Close the pod of a small indoor toy drone and hold down what lies in its tray; 100,000 a year. Datum: seam plane and rotor axis, front at −y. The tray is 60 mm round, with 12 mm wide motor barrels to x = ±38.8 and a 45 mm wide cell bay to y = 36.3, and a square corner for the switch to (−29, −18.3). Screws, 1.4 × 5 mm, come from below at (±8.5, −24.5), (±22.1, 12.75) and (±18.3, 31.8), heads seated 2.1 mm under the seam in pillars that end at −1.3; the front pair also passes a 0.6 mm board whose top lies at −0.7. A 5 mm drive tower rises on the axis, over a 25 mm gear; the drives need holding at height 5.7, x = ±15.3. The cell's foam pad, 14 × 8 mm, tops out at 5.2, y = 26.4. Lamp leads run forward along a 14.5 mm strut, then along a ring at y = −71, its top at 0.7, to x = ±30, where 1.5 mm holes wait at (±18, −72.2). An infrared receiver at y = −41 must see upward; a switch knob leaves the seam at (−29, −11.5) and a USB plug enters at (19, −23). Blades sweep above 12 mm; the motors end at x = ±31.1 and need air.

The top must clamp, cover and let air and infrared through, so I make it one PP moulding parted at the rim. Walls are 0.7 mm, and 0.85 mm over barrels and disc and along the sides of the strut's cover, where the melt runs far.

The deck is 5.5 mm high, the barrels 7 mm and the disc over the gear 9.5 mm. A collar round the tower ends at 10.5 mm, under the blades. Pads reach down to 5.7 mm and hold the drives. A land at 4.35 mm squeezes the cell's foam by 0.85 mm.

Six bosses take the screws. The front pair ends at −0.7, on the board, and the rest at −1.3, so one tightening clamps board and shell.

The roof runs on as a T over strut and ring, falling to 2.2 mm, and shuts in the lamp leads. Two 1.6 mm pegs hold its far end where no screw reaches. Windows over the strut let the receiver see up, two slots over each motor let heat out, and notches in the rim pass switch knob and plug.

The part in build123d (millimetres):

```python
"""Pod top."""

import math
from functools import cache
from build123d import *

DRAFT = 1.0
SLOPE = math.tan(math.radians(DRAFT))
WALL = 0.7  # of pod top, tray and ring
SCREW_PILOT = 1.1
SCREW_BOSS = 3.0
RING_INSIDE = [(26, -67.4, 3), (61.3, -37.5, 27), (72.1, -2, 85), (65.8, 31, 20), (61.3, 44, 6), (60, 50.6, 3), (12.5, 71.6, 4), (6, 69.3, 12)]
STRUT_ANGLES = (30, 150, 270)
STRUT_WIDTH = 14.5
WINDOW_FIRST, WINDOW_PITCH, WINDOW_BASE, WINDOW_HEIGHT, WINDOW_CORNER = 41, 12, 14.4, 10, 0.9
STRUT_WINDOWS = (1, -1, -0.8)  # size of each strut's windows, and the side that the first points to
POD_R, POD_EDGE = 30, 2.4
BOX_WIDTH, BOX_END, BOX_CORNER = 45, 36.3, 2.6
BARREL_END, BARREL_WIDTH, BARREL_EDGE = 38.8, 12, 1.8
DISC_R, DISC_EDGE = 15.5, 1.6
SWITCH_WALL_X, SWITCH_BOSS_Y = -29, -18.3
DECK, BARREL_HEIGHT, DISC_HEIGHT = 5.5, 7.0, 9.5  # from the seam; the tray under it has the same deck and barrel
ROOF = 0.85  # where the melt runs far in the pod top: over barrels and disc, and along the cover's sides
VENT_X, VENT_LENGTH, VENT_WIDTH, VENT_PITCH = 25, 6, 1.0, 2.8
BOARD_SCREW, STRUT_SCREW, BAY_SCREW = (8.5, -24.5), (22.1, 12.75), (18.3, 31.8)  # a pair of each
BOARD_PROP = (13.2, -8.2)
COVER_BAR = [(25, -73.8), (30.2, -67.8)]
COVER_RAMP, COVER_HEIGHT = (-28, -67), 2.2  # where the ramp leaves the deck and meets the bar; the bar's height
COVER_PEG, COVER_PEG_D, COVER_PEG_LENGTH = (18, -72.2), 1.6, 2.5
MOTOR_D = 7
MOTOR_LENGTH = 16.5
MOTOR_X, MOTOR_OFFSET = 14.6, 0.75  # its front face; its axis
BRIDGE_Z = 4.4
BRIDGE_THICK = 1.3
BRIDGE_PEG_X = 16.8
TOWER_D = 5.0
TOWER_PLAY = 0.15
BOARD_THICK, BOARD_TOP = 0.6, -0.7  # from the seam
CELL, CELL_Y, PAD = (28, 17, 7), 26.4, (14, 8, 3)
PAD_SQUEEZE = 0.85  # by a land in the pod top
CELL_Z = WALL - DECK + CELL[2] / 2  # it lies on the tray's floor
SWITCH_Y = -11.5
SWITCH_TRAVEL = 1.5
SLIDER_KNOB = (4.6, 1.8)
CHARGE_ANGLE = -50
CHARGE_WINDOW = (8.6, -1.3, 2.5)


def both_sides(half):
    return half + [(-c[0], *c[1:]) for c in reversed(half)]


def box_corners(x0, y0, x1, y1, r=0):
    return [(x0, y0, r), (x1, y0, r), (x1, y1, r), (x0, y1, r)]


def outline(corners, inset=0.0, z=0.0):
    """A face at height z from corners (x, y, radius), drawn in by inset all round."""
    points = [Vector(c[0], c[1], z) for c in corners]
    hand = math.copysign(1, sum(a.cross(b).Z for a, b in zip(points, points[1:] + points[:1])))
    bends = []
    for k, (point, corner) in enumerate(zip(points, corners)):
        come, go = (point - points[k - 1]).normalized(), (points[(k + 1) % len(points)] - point).normalized()
        turn = math.atan2(come.cross(go).Z, come.dot(go))
        left = Vector(0, 0, 1).cross((come + go).normalized())
        point = point + left * (hand * inset / math.cos(turn / 2))
        r = corner[2] if len(corner) > 2 else 0
        r = r and max(r - inset * hand * math.copysign(1, turn), 0.1)
        reach = r * math.tan(abs(turn) / 2)
        bends.append((point - come * reach, point + left * math.copysign(r / math.cos(turn / 2) - r, turn), point + go * reach, r))
    edges = []
    for k, (start, middle, end, r) in enumerate(bends):
        edges.append(Edge.make_line(bends[k - 1][2], start))
        if r:
            edges.append(Edge.make_three_point_arc(start, middle, end))
    return Face(Wire(edges))


def drafted(corners, z0, z1, inset0=0.0, inset1=None):
    """A solid on an outline from z0 to z1, which narrows by the draft unless inset1 is given."""
    inset1 = inset0 + SLOPE * abs(z1 - z0) if inset1 is None else inset1
    return Solid.make_loft([outline(corners, inset0, z0).outer_wire(), outline(corners, inset1, z1).outer_wire()], ruled=True)


def upright(face, low=-40, high=40):
    return Solid.extrude(Pos(0, 0, low) * face, (0, 0, high - low))


def post(at, d, z0, z1, draft=DRAFT):
    """A round post or pin, d across at its free end z1, which widens by the draft toward z0."""
    plane = Plane((*at, z0), z_dir=(0, 0, z1 - z0))
    height = abs(z1 - z0)
    if not draft:
        return Solid.make_cylinder(d / 2, height, plane)
    return Solid.make_cone(d / 2 + height * math.tan(math.radians(draft)), d / 2, height, plane)


def spun(profile):
    """A solid of revolution about z from (r, z) corners."""
    return Solid.revolve(Plane.XZ * outline(profile), 360, Axis.Z)


def across_x(side_view, half=150):
    """A face drawn in (y, z), carried right across x."""
    return Solid.extrude(Plane.YZ.offset(-half) * side_view, (2 * half, 0, 0))


def rib(start, end, z0, z1, thick=WALL):
    """An upright rib between two points of the plan, from its root at z0 to its edge at z1."""
    run = Vector(*end) - Vector(*start)
    place = Location(start, math.degrees(math.atan2(run.Y, run.X)))
    return place * drafted(box_corners(0, -thick / 2, run.length, thick / 2), z0, z1, -SLOPE * abs(z1 - z0) / 2, 0)


def pair(at):
    return [at, (-at[0], at[1])]


@cache
def shell_body(inset=0.0, disc=False):
    """One half of the pod as a solid from z = 0 up, or the room inside it."""
    roof = inset * ROOF / WALL if disc else inset
    deck, barrel = DECK - inset, BARREL_HEIGHT - roof
    floor = -1 if inset else 0
    with BuildPart() as drum:
        with BuildSketch(Plane.XY.offset(floor)):
            Circle(POD_R - inset)
            add(outline(box_corners(-BOX_WIDTH / 2, 10, BOX_WIDTH / 2, BOX_END, BOX_CORNER), inset))
            add(outline(box_corners(SWITCH_WALL_X, SWITCH_BOSS_Y, -15, -2, BOX_CORNER), inset))
        extrude(amount=deck - floor, taper=1.5 * DRAFT)
        fillet(drum.faces().sort_by(Axis.Z)[-1].edges(), POD_EDGE - inset)
    with BuildPart() as body:
        add(drum.part)
        side = [(-BARREL_WIDTH / 2 + inset, floor), (BARREL_WIDTH / 2 - inset, floor), (BARREL_WIDTH / 2 - inset - 0.2, barrel, BARREL_EDGE - inset), (-BARREL_WIDTH / 2 + inset + 0.2, barrel, BARREL_EDGE - inset)]
        add(across_x(outline(side)) & drafted(box_corners(-BARREL_END, -20, BARREL_END, 20), floor, 12, inset))
        if disc:
            add(spun([(0, 1), (DISC_R - inset + 0.3, 1), (DISC_R - inset, DISC_HEIGHT - roof, DISC_EDGE - inset), (0, DISC_HEIGHT - roof)]))
    return body.part


def pod_screws():
    return [*pair(BOARD_SCREW), *pair(STRUT_SCREW), *pair(BAY_SCREW)]


def notch(x0, y0, x1, y1, depth):
    """A cut into a shell's rim, up or down from the seam, with the draft that a shut-off needs."""
    return drafted(box_corners(x0, y0, x1, y1), depth, -math.copysign(1, depth), 0, -(abs(depth) + 1) * math.tan(math.radians(3)))


def rim_notches(way):
    """For the slider and the charge socket, in the pod top (1) or the tray (-1)."""
    reach, (width, sill, top) = (SLIDER_KNOB[0] + SWITCH_TRAVEL) / 2 + 0.3, CHARGE_WINDOW
    return [notch(-32, SWITCH_Y - reach, -27.5, SWITCH_Y + reach, way * (SLIDER_KNOB[1] / 2 + 0.15)),
            notch(POD_R - 2, -width / 2, POD_R + 1, width / 2, top if way > 0 else sill).rotate(Axis.Z, CHARGE_ANGLE)]


def tower_collar(way, roof):
    """The collar in which a drive unit's tower stands, and its bore."""
    r = (TOWER_D + TOWER_PLAY) / 2
    collar = spun([(0, way * (roof - WALL / 2)), (r + WALL + 0.1, way * (roof - WALL / 2)), (r + WALL, way * (roof + 1), 0.3), (0, way * (roof + 1))])
    return collar, spun([(0, way * (roof - 1)), (r + 0.6, way * (roof - 1)), (r, way * (roof - 0.3)), (r, way * (roof + 2)), (0, way * (roof + 2))])


def drive_pads(way):
    """The two shells grip the drive between these, over the motors' sleeves."""
    return [rib((x, -2), (x, 2), way * (BARREL_HEIGHT - WALL / 2), way * (BRIDGE_Z + BRIDGE_THICK)) for x, _ in pair((BRIDGE_PEG_X - 1.5, 0))]


def strut_windows(size):
    """The three triangular windows of a strut that runs along x."""
    cuts = []
    for k in range(3):
        x, way, reach = WINDOW_FIRST + k * WINDOW_PITCH, size * (-1) ** k, abs(size) * WINDOW_BASE / 2
        base, apex = -way * 4, way * (WINDOW_HEIGHT - 4)
        cuts.append(upright(outline([(x - reach, base, WINDOW_CORNER / 2), (x + reach, base, WINDOW_CORNER / 2), (x, apex, 2 * WINDOW_CORNER * abs(size))])))
    return cuts


def cover_body(inset=0.0):
    """The cover over the front strut and the ring's front as a solid, or the room inside it, which is open at the bar's two ends, where the lamp leads leave."""
    (deck_y, bar_y), half = COVER_RAMP, STRUT_WIDTH / 2
    low, rear = -1 if inset else 0, COVER_BAR[1][1]
    ramp = [(deck_y + 3, low), (deck_y + 3, DECK - inset), (deck_y, DECK - inset), (bar_y, COVER_HEIGHT - inset), (rear - 2, COVER_HEIGHT - inset), (rear - 2, low)]
    bar = [(x + 4 * inset, y) for x, y in COVER_BAR]
    with BuildPart() as cover:
        add(across_x(outline(ramp)) & drafted(box_corners(-half, -80, half, -20), low, DECK + 1, inset * ROOF / WALL + SLOPE * low))
        add(drafted(both_sides(bar), low, COVER_HEIGHT - inset, inset + SLOPE * low))
    return cover.part


def ring_seat():
    """The room that the ring's flange takes under the cover."""
    return upright(outline(box_corners(-40, -80, 40, RING_INSIDE[0][1] + 0.15)), -2, WALL)


@cache
def make_pod_top():
    """z = 0 is the seam."""
    ceiling = DECK - WALL / 2
    collar, bore = tower_collar(1, DISC_HEIGHT)
    with BuildPart() as top:
        add([shell_body(disc=True), collar, cover_body()])
        add([shell_body(WALL, disc=True), bore, cover_body(WALL), ring_seat(), *rim_notches(1)], mode=Mode.SUBTRACT)
        add([window.rotate(Axis.Z, STRUT_ANGLES[2]) for window in strut_windows(STRUT_WINDOWS[2])], mode=Mode.SUBTRACT)
        # cooling slots over the motors
        with BuildSketch(Plane.XY.offset(DECK)):
            with GridLocations(2 * VENT_X, VENT_PITCH, 2, 2):
                Rectangle(VENT_LENGTH, VENT_WIDTH)
        extrude(amount=3, mode=Mode.SUBTRACT)
        # screw bosses, of which the front pair clamps the board; the board's posts, the drive's pads, the land for the cell's pad, the motors' stops and the cover's pegs
        add([post(at, SCREW_BOSS - 0.2, ceiling, BOARD_TOP - BOARD_THICK * (at not in pair(BOARD_SCREW))) for at in pod_screws()])
        add([post(at, SCREW_PILOT, -2, DECK - WALL - 0.3, 0) for at in pod_screws()], mode=Mode.SUBTRACT)
        add([post(at, 1.2, BARREL_HEIGHT, BOARD_TOP) & shell_body(WALL / 2, disc=True) for at in pair(BOARD_PROP)])
        add(drive_pads(1))
        add(Pos(0, CELL_Y) * drafted(box_corners(-PAD[0] / 2, -PAD[1] / 2, PAD[0] / 2, PAD[1] / 2, 2), ceiling, CELL_Z + CELL[2] / 2 + PAD[2] - PAD_SQUEEZE, -1, -0.2))
        for side in (1, -1):
            x = side * (MOTOR_X + MOTOR_LENGTH + 0.15 + WALL / 2)
            add(rib((x, -2), (x, 2), BARREL_HEIGHT - WALL / 2, side * MOTOR_OFFSET + MOTOR_D / 4))
        r, tip = COVER_PEG_D / 2, WALL - COVER_PEG_LENGTH
        with Locations(pair(COVER_PEG)):
            add(spun([(0, tip), (r - 0.3, tip), (r, tip + 0.3), (r, COVER_HEIGHT - WALL / 2), (0, COVER_HEIGHT - WALL / 2)]))
    return top.part


result = make_pod_top()
```
